- Guards the underside of a safety scanner at the corner of a floor vehicle.
- Datum: the scanner's vertical axis, and the floor.
- The scanner hangs from above. Its window is up to 52 mm in radius and ends 60 mm above the floor. It looks out through 275 degrees; the blind part faces the vehicle.
- A 5 mm steel wall stands upright 69 mm behind the axis. It has two 6.6 mm holes, 56 mm apart and 74 mm above the floor, reached from inside the vehicle only.
- Keep 40 mm off the floor, and within 95 mm of the axis.
- Load: 500 N up or down at the outer edge, from a kick or a loose board.
- The scanner is changed by dropping it out downward.
- 600 a year, two per vehicle.

The shoe has to hang from the wall behind the scanner and reach under it without standing in its view. One 6 mm sheet of S235, laser cut and bent up once, does this.

The floor of the shoe is a disc of 85 mm radius, 33 mm beyond the window, so a knock meets steel first. It lies from 47 to 53 mm above the floor, 7 mm under the window.

The upright tab is 96 mm wide. Seen from the axis it covers about 75 degrees, inside the blind 85. Across the tab's screw holes, 500 N at the outer edge make 75 N m, or 150 MPa, so 6 mm is enough for mild steel.

The tab's two holes are tapped M6, as nobody can put a nut on the outside. With both screws out the shoe comes away, and the scanner can follow it. Tumbling rounds the edges that feet and hands meet.

CAD program (FreeCAD, mm):

```python
"""Scanner shoe. Screwed on; the scanner drops out when it is off."""

import math

import FreeCAD as App
import Part
from FreeCAD import Vector

FRONT = -165
SKIN_T = 1.5
SKIRT_FLAT = 120
SKIRT_ANGLE = 37
SCANNER_AT = (388, -48)
HOOD_R = 85
SHOE_Z, SHOE_T, SHOE_R, SHOE_TAB = (47, 92), 6, 14, 96
SHOE_SCREWS = (56, 74)
SIDES = (-1, 1)


def folded(x, y, z0, z1, r, t):
    """The section of a bent sheet: flat from y = 0, then up at y, with outer bend radius r."""
    yc, zc = y - r, z0 + r
    ri = r - t
    c = math.sqrt(0.5)
    a, b = Vector(x, 0, z0), Vector(x, yc, z0)
    d, e = Vector(x, y, zc), Vector(x, y, z1)
    f, g = Vector(x, y - t, z1), Vector(x, y - t, zc)
    h, i = Vector(x, yc, z0 + t), Vector(x, 0, z0 + t)
    edges = [
        Part.LineSegment(a, b),
        Part.Arc(b, Vector(x, yc + r * c, zc - r * c), d),
        Part.LineSegment(d, e),
        Part.LineSegment(e, f),
        Part.LineSegment(f, g),
        Part.Arc(g, Vector(x, yc + ri * c, zc - ri * c), h),
        Part.LineSegment(h, i),
        Part.LineSegment(i, a),
    ]
    return Part.Face(Part.Wire([edge.toShape() for edge in edges]))


HOOD_WALL = (SCANNER_AT[0] - SKIRT_FLAT) * math.sin(math.radians(SKIRT_ANGLE)) - (SCANNER_AT[1] - FRONT - SKIN_T) * math.cos(math.radians(SKIRT_ANGLE))


def guard_disc(z, t, back):
    half = math.sqrt(HOOD_R**2 - back**2)
    left, right = Vector(-half, back, z), Vector(half, back, z)
    rim = Part.Arc(left, Vector(0, -HOOD_R, z), right).toShape()
    chord = Part.LineSegment(right, left).toShape()
    return Part.Face(Part.Wire([rim, chord])).extrude(Vector(0, 0, t))


z0, z1 = SHOE_Z
disc = guard_disc(z0, SHOE_T, HOOD_WALL - SHOE_R - 4)
tab = folded(-SHOE_TAB / 2, HOOD_WALL, z0, z1, SHOE_R, SHOE_T).extrude(Vector(SHOE_TAB, 0, 0))
shoe = disc.fuse(tab).removeSplitter()
for s in SIDES:
    shoe = shoe.cut(Part.makeCylinder(3, HOOD_WALL + 10, Vector(s * SHOE_SCREWS[0] / 2, 0, SHOE_SCREWS[1]), Vector(0, 1, 0)))

result = shoe
Part.show(result)
```
